A mower's deck hangs from four crank arms, each 6.35 mm thick with an end rounded to 13 mm radius. A 10 mm clevis pin passes through each arm, its axis 15 mm above the deck's flat steel top, and is held on both sides of the arm. Design the piece that stands on the deck and holds the pin on one side. If one corner of the deck catches on something while it is being lifted, one pin can see 3,250 N, shared by its two holders. Across a 30 degree bank the 48 kg deck group also pushes sideways with 235 N, which may all land on one of them. With eight on each machine, that makes 3,200 a year.

At 3,200 a year the lug should be a flat blank with no bend and no drilling. It is laser-cut from 4.76 mm S235 with its hole, and welded to the deck along its foot.

The pull hardly loads it. Each lug takes 1,625 N, and the section beside the hole is about 93 mm², so the stress is 17 MPa. The sideways push decides the foot: 235 N at 15 mm height gives 3.5 N m, and a foot 34 mm wide has 128 mm³, so it sees 27 MPa even when one lug takes everything.

Above the pin the outline narrows and is rounded to 13 mm, like the arm beside it, so there are no corners to catch grass. The hole is 10.3 mm, so the pin still passes through two lugs and an arm after welding has moved them a little.

The model, in build123d:

```python
"""Deck lug. Origin on the pin's axis, y up; the deck's top lies at y = -15."""

from build123d import *

PLATE = 4.76
FRONT_PIVOT, PIVOT_SPAN = (-312, 307), 301
PIVOTS = [FRONT_PIVOT, (FRONT_PIVOT[0] + PIVOT_SPAN, FRONT_PIVOT[1])]
ARM = (92, -138)  # pivot to deck pin
PIN_D = 10
DECK_TOP = 154


def shifted(a, b):
    return a[0] + b[0], a[1] + b[1]


def outline(*corners):
    """A polygon face; a corner (x, y, r) is rounded."""
    face = Face(Wire.make_polygon([c[:2] for c in corners]))
    for x, y, *r in corners:
        if r:
            face = face.fillet_2d(r[0], [face.vertices().sort_by_distance((x, y, 0))[0]])
    return face if face.normal_at().Z > 0 else -face


def holes(plane, places, d, depth):
    """Drills the part under construction from a plane, to both sides."""
    with BuildSketch(plane) as circles:
        with Locations(*places):
            Circle(d / 2)
    extrude(circles.sketch, depth, both=True, mode=Mode.SUBTRACT)


DECK_PINS = [shifted(pivot, ARM) for pivot in PIVOTS]

foot = DECK_TOP - DECK_PINS[0][1]
with BuildPart() as lug:
    with BuildSketch():
        add(outline((-17, foot), (17, foot), (13, 14, 13), (-13, 14, 13)))
    extrude(amount=PLATE)
    holes(Plane.XY, [(0, 0)], PIN_D + 0.3, PLATE)

result = lug.part
```
